Behind each half of a battery tower's connector, a two-part lock keeps the contacts from being pushed out. Design the part for the side x < 0, which goes on first. The leads are soldered already, so it comes in sideways. Datum: the housing's back face, connector's middle; mm.

- Power contacts at (0; -22, 0, 22): collars at least 9.6 across, flush with the face; solder cups 7 across, 14 long. Housing bosses round them are 5.5 high, bored 10.1 or more.
- Signal contacts at (±9, ±11): collars at least 4, cups 2.4 across, 7 long.
- In the base, a coated rod, 5.1 across, joins the contacts at -22 and 0.
- Two 2.9 screws at (0, ±38) hold both parts, on seats 6.5 high. The closing part leaves a 0.3 split and needs half the thickness under the heads.
- Room: 38 x 98 for both parts.

Mating pushes with about 30 N in all, to be tested. 467 V; 600,000 a year.

Soldered leads rule out a lock that threads on from the end, so this half slides in from its side and its partner closes the ring. I mould it in flame-retardant PBT-GF30, since it touches live metal.

- **Stops.** Half sleeves, 9.9 mm across, enter the housing's bosses and end 0.1 mm behind the power collars; 7 mm posts do the same for the signal contacts. A contact can barely move before it is held.
- **Back plate.** It is 2.5 mm thick, from 6.5 to 9 mm off the housing. A rim stiffens it between screws 76 mm apart and closes round the contacts to 0.5 mm from the housing.
- **Cup covers.** Half barrels reach 14 mm back, as far as the solder cups, and cover most of their sides.
- **Ears.** Each crosses the split, 1.25 mm thick, and takes half the plate's thickness. The partner's ears lie on top, so one screw clamps both.
- **Ways out.** Slits of 2.9 mm pass the signal wires. With its partner it leaves a slot at least 6 mm wide, which clears the coated rod by about 0.5 mm on each side.

CAD program (OpenSCAD, mm):

```openscad
// Contact lock.

$fn = 96;
eps = 0.01;

DRAFT = 1;         // of moulded walls
FINE_DRAFT = 0.5;  // of ribs and bores
MOULD_WALL = 2.5;
ROOT_R = 0.6;
CLEAR_3 = 3.4;  // clearance hole
CONTACT_PITCH = 22;
GUIDE_Y = 38;
SERIES = [0, -CONTACT_PITCH];
RETURN = [0, 0];
EARTH = [0, CONTACT_PITCH];
SIGNAL_X = 9;  // data pair and interlock pair
SIGNAL_Y = 11;
POWER_BARREL = 7;
POWER_TAIL = 14;
SIGNAL_BARREL = 2.4;
BRIDGE_D = 4.5;
LOCK = [37, 97, 6.5];  // the back plate that bars the contacts' way out
LOCK_OFF = 6.5;
LOCK_RIM = 6;
LOCK_PLAY = 0.1;
LOCK_SLEEVE = 9.9;
LOCK_POST = 7;
LOCK_EAR = 8;  // the two halves of a lock lap under its screws
LOCK_SPLIT = 0.3;
BRIDGE_COAT = 0.3;  // epoxy on the bridge
BRIDGE_PLAY = 0.6;  // what the lock leaves free beside that, each side
LOCK_BACK = LOCK_OFF + MOULD_WALL;
LOCK_LAP = LOCK_OFF + MOULD_WALL / 2;

function across(y, x = 0) = [[x, -y], [x, y]];
function corners(x, y) = [[-x, -y], [x, -y], [-x, y], [x, y]];

POWER_CONTACTS = [SERIES, RETURN, EARTH];
SIGNAL_CONTACTS = corners(SIGNAL_X, SIGNAL_Y);
LOCK_CORNERS = corners(LOCK[0] / 2 - LOCK[2], LOCK[1] / 2 - LOCK[2]);
ears = across(GUIDE_Y);

// The rounding between a floor and a drafted wall, as [distance from the wall's foot, height].
function root(draft, steps = 16) =
    [for (i = [0:steps])
        let (t = 270 - (90 - draft) * i / steps)
        [ROOT_R * (tan(45 - draft / 2) + cos(t)), ROOT_R * (1 + sin(t))]];

module at(places) {
    for (p = places) translate(p) children();
}

// Turns its children to stand downward from the level z.
module down_from(z) {
    translate([0, 0, z]) mirror([0, 0, 1]) children();
}

// A drafted post with a rounded foot, d across at the floor.
module post(d, h, draft) {
    foot = root(draft);
    rotate_extrude()
        polygon(concat(
            [[0, -eps], [d / 2 + foot[0][0], -eps]],
            [for (p = foot) [d / 2 + p[0], p[1]]],
            [[d / 2 - h * tan(draft), h], [0, h]]));
}

// The hollow of the lock, from its floor up, with a rounded edge round the floor.
module hollow() {
    r = LOCK[2] - MOULD_WALL - LOCK_RIM * tan(DRAFT);
    h = LOCK_RIM + eps;
    hull()
        at(LOCK_CORNERS)
            rotate_extrude()
                polygon(concat(
                    [[0, 0]],
                    [for (p = root(DRAFT)) [r - p[0], p[1]]],
                    [[r + h * tan(DRAFT), h], [0, h]]));
}

// A rectangular cutter that narrows downward from the tail's end to z = 0.
module drafted_block(w, l) {
    h = POWER_TAIL + eps;
    inset = 2 * h * tan(FINE_DRAFT);
    down_from(h)
        linear_extrude(h, scale = [1 - inset / w, 1 - inset / l])
            square([w, l], center = true);
}

// A hole over a core pin, d across at half its depth.
module cored(d, h) {
    grow = h / 2 * tan(FINE_DRAFT);
    cylinder(h = h + eps, r1 = d / 2 - grow, r2 = d / 2 + grow);
}

// What this half of the lock leaves free: the other half's side, a slot for the base's coated bridge, and slits for the signal wires.
module lock_ways() {
    bridge = BRIDGE_D + 2 * (BRIDGE_COAT + BRIDGE_PLAY);
    slit = SIGNAL_BARREL + 0.5;
    translate([LOCK[0] / 2, 0])
        drafted_block(LOCK[0] + LOCK_SPLIT, LOCK[1] + LOCK_EAR);
    translate([0, -CONTACT_PITCH / 2])
        drafted_block(bridge, CONTACT_PITCH);
    at(across(SIGNAL_Y))
        hull()
            for (x = [-SIGNAL_X, SIGNAL_X])
                translate([x, 0])
                    cylinder(h = LOCK_BACK + eps,
                             r1 = slit / 2 - LOCK_BACK * tan(FINE_DRAFT), r2 = slit / 2);
}

module shell() {
    h = LOCK_BACK - LOCK_OFF + LOCK_RIM;
    difference() {
        translate([0, 0, LOCK_OFF - LOCK_RIM])
            hull()
                at(LOCK_CORNERS)
                    cylinder(h = h, r1 = LOCK[2] - h * tan(DRAFT), r2 = LOCK[2]);
        down_from(LOCK_OFF) hollow();
    }
}

module lock() {
    difference() {
        union() {
            difference() {
                union() {
                    shell();
                    down_from(LOCK_OFF) {
                        at(POWER_CONTACTS) post(LOCK_SLEEVE, LOCK_OFF - LOCK_PLAY, FINE_DRAFT);
                        at(SIGNAL_CONTACTS) post(LOCK_POST, LOCK_OFF - LOCK_PLAY, FINE_DRAFT);
                    }
                    translate([0, 0, LOCK_BACK])
                        at(POWER_CONTACTS)
                            post(POWER_BARREL + 2 * MOULD_WALL, POWER_TAIL - LOCK_BACK, DRAFT);
                }
                at(POWER_CONTACTS) cored(POWER_BARREL + 0.4, POWER_TAIL);
                lock_ways();
            }
            translate([0, 0, LOCK_OFF])
                at(ears) cylinder(h = LOCK_LAP - LOCK_OFF + eps, d = LOCK_EAR);
        }
        translate([0, 0, LOCK_LAP])
            at(ears) cylinder(h = LOCK_BACK - LOCK_LAP + eps, d = LOCK_EAR + LOCK_SPLIT);
        translate([0, 0, LOCK_OFF - eps])
            at(ears) cylinder(h = LOCK_BACK - LOCK_OFF + 2 * eps, d = CLEAR_3);
    }
}

lock();
```
